This lid shuts the gear case in a toy robot's foot and holds the motor. Zero is the motor's shaft, at its front face. The motor is 20 mm over its rounds and 15 mm over its flats, with a 6 mm front boss 1.6 mm long; its pinion starts 1.8 mm from the face. The foot's ribs, 0.2 mm behind the 25 mm long can, keep it from sliding out. The gear case's rim lies 1.5 mm from the face on the pinion's side, and reaches from 5.3 mm ahead of the shaft to 47.8 mm behind and from 9.9 mm below to 12.3 mm above. Two fixed 2 mm gear axles lie 11.5 and 23 mm behind the shaft, and the wheel's turning 3 mm axle 35.5 mm behind. The wheel's hub starts 2.5 mm out on the motor's side. Case screws of 2.3 mm sit 14.3 mm ahead and 5.5 mm below, and 28.2 mm behind and 11.1 mm above. The foot's two upright screws stand 7.5 mm out on the motor's side, 15.7 mm ahead and behind, and clamp between faces 4.5 and 6.5 mm above the shaft. The wheel's torque reaches 0.11 N m when stalled. 60,000 a year.

The lid sets the gear centres and is also a bearing, so it is moulded in acetal, in which the steel axle can run directly.

The plate is 1.5 mm thick, which keeps it clear of the pinion at 1.8 mm. A 6.5 mm hole takes the motor's boss. Round the motor stands a socket 13 mm deep with walls that thin from 1.3 mm at the plate to 1.0 mm at the mouth, and its flats stop the can from turning.

The gear axles sit in blind holes, backed by small bosses, so they can't work out toward the motor. The wheel's axle gets a 3.1 mm bore. A boss lengthens it to 3.7 mm and ends 0.3 mm short of the wheel's hub.

Two lugs lie between the foot's clamping faces and pass the stall torque to the foot. Draft thins them from 2 mm at the plate to 1.86 mm at the screws, so the screws must pull the faces 0.14 mm together to grip them. Their slots are open at the side, so the mould needs no slide for them. The lid parts at its flat face.

The model, in CadQuery:

```python
"""Gear case lid.

x runs along the shaft toward the motor, y to the back, z up.
The brief's zero, the shaft at the motor's front face, lies at (-7.5, 4.5, 15.5).
"""

from math import radians, tan
import cadquery as cq

WALL = 2.0
CLEAR_D = 2.7
BOSS_D = 5.0
FOOT_X = 33
FLOOR_Z = 5.6
DRIVE_SCREWS, DRIVE_SEAT = [(FOOT_X, -11.2), (FOOT_X, 20.2)], 22  # through the foot's sole and this lid's lugs into the foot's cover; FOOT_X counts from the robot's middle, and here they stand at x = 0
WHEEL_Y = 40
WHEEL_D = 31
WHEEL_W = 10
AXLE_D, WHEEL_AXLE_D = 2, 3
MODULE = 0.5
PINION = 10
GEAR = 36
OUTPUT = 40
CASE_X = (-19.3, -17.8, -9, -7.5)  # faces of the gear case's walls
WHEEL = (WHEEL_Y, WHEEL_D / 2)
LAST_MESH, MESH = MODULE * (PINION + OUTPUT) / 2, MODULE * (PINION + GEAR) / 2
SECOND = (WHEEL_Y - LAST_MESH, WHEEL[1])
FIRST = (SECOND[0] - MESH, WHEEL[1])
MOTOR = (FIRST[0] - MESH, WHEEL[1])
CASE = [(5, FLOOR_Z), (50, FLOOR_Z), (52.3, 10), (52.3, 21), (45, 27.8), (15.5, 27.8), (-0.8, 19.5), (-0.8, 11)]
CASE_SCREWS = [(-9.8, 10), (32.7, 26.6)]


def rod(points, d, h0, h1):
    """Straight round posts or holes of diameter d along x."""
    return cq.Workplane("YZ", origin=(h0, 0, 0)).pushPoints(points).circle(d / 2).extrude(h1 - h0)


def post(at, d, h0, h1, draft=0.6):
    """A round post or hole of diameter d at h0, narrowing toward h1 by the draft."""
    height = h1 - h0
    return cq.Workplane(
        cq.Solid.makeCone(d / 2, d / 2 - height * tan(radians(draft)), height, cq.Vector(h0, *at), cq.Vector(1, 0, 0))
    )


def motor_section(t, h0, h1, draft):
    """The can of a 130 motor, 20 over its rounds and 15 over its flats."""
    narrowing = 2 * (h1 - h0) * tan(radians(draft))
    flats = (
        cq.Workplane("YZ", origin=(h0, *MOTOR))
        .rect(30, 15 + 2 * t)
        .workplane(offset=h1 - h0)
        .rect(30 - narrowing, 15 + 2 * t - narrowing)
        .loft(ruled=True)
    )
    return post(MOTOR, 20 + 2 * t, h0, h1, draft).intersect(flats)


inner, outer = CASE_X[2:]

# the plate over the gears
lid = cq.Workplane("YZ", origin=(inner, 0, 0)).polyline(CASE).close().extrude(outer - inner)
lid = lid.edges("|X").filter(lambda e: 9 < e.Center().z < 20).fillet(3)
lid = lid.edges("|X").filter(lambda e: e.Center().z > 20.7).fillet(6)

# the motor's sleeve and the wheel's hub
lid = lid.union(motor_section(1.4, inner, outer + 13, 0.6))
lid = lid.union(rod([WHEEL], 6.4, outer, -WHEEL_W / 2 - 0.3))

# the lugs
for _, y in DRIVE_SCREWS:
    y0, y1 = min(y - 4, MOTOR[0]), max(y + 4, MOTOR[0])
    lid = lid.union(
        cq.Workplane("YZ", origin=(outer - 0.5, (y0 + y1) / 2, DRIVE_SEAT - WALL / 2))
        .rect(y1 - y0, WALL)
        .extrude(3.6 - (outer - 0.5), taper=0.5)
    )

# the plate beside the motor, the screw's boss and the axles' bosses
y0, z0 = DRIVE_SCREWS[0][1] - 4.4, FLOOR_Z + 1.4
lid = lid.union(
    cq.Workplane("XY", origin=(inner, y0, z0))
    .box(outer - inner, MOTOR[0] - y0, DRIVE_SEAT + 0.5 - z0, centered=False)
)
lid = lid.union(rod([CASE_SCREWS[1]], BOSS_D, inner, outer))
for p in (FIRST, SECOND):
    lid = lid.union(post(p, 5, outer, outer + 1.3))

# the motor's seat
lid = lid.cut(motor_section(0.1, outer, outer + 14, -0.5))
lid = lid.cut(rod([MOTOR], 6.5, inner - 1, outer + 1))

# open slots for the drive's screws
for _, y in DRIVE_SCREWS:
    lid = lid.cut(
        cq.Workplane("XY", origin=(0, y, DRIVE_SEAT - 3))
        .polyline([(-1.35, -1.35), (5, -1.45), (5, 1.45), (-1.35, 1.35)])
        .close()
        .extrude(4)
        .edges("|Z and <X")
        .fillet(1.3)
    )

# holes for the case's screws and the axles
lid = lid.cut(rod(CASE_SCREWS, CLEAR_D, inner - 1, outer + 1))
lid = lid.cut(rod([WHEEL], WHEEL_AXLE_D + 0.1, inner - 1, 0))
lid = lid.cut(rod([FIRST, SECOND], AXLE_D + 0.1, inner - 1, outer + 0.2))

result = lid
```
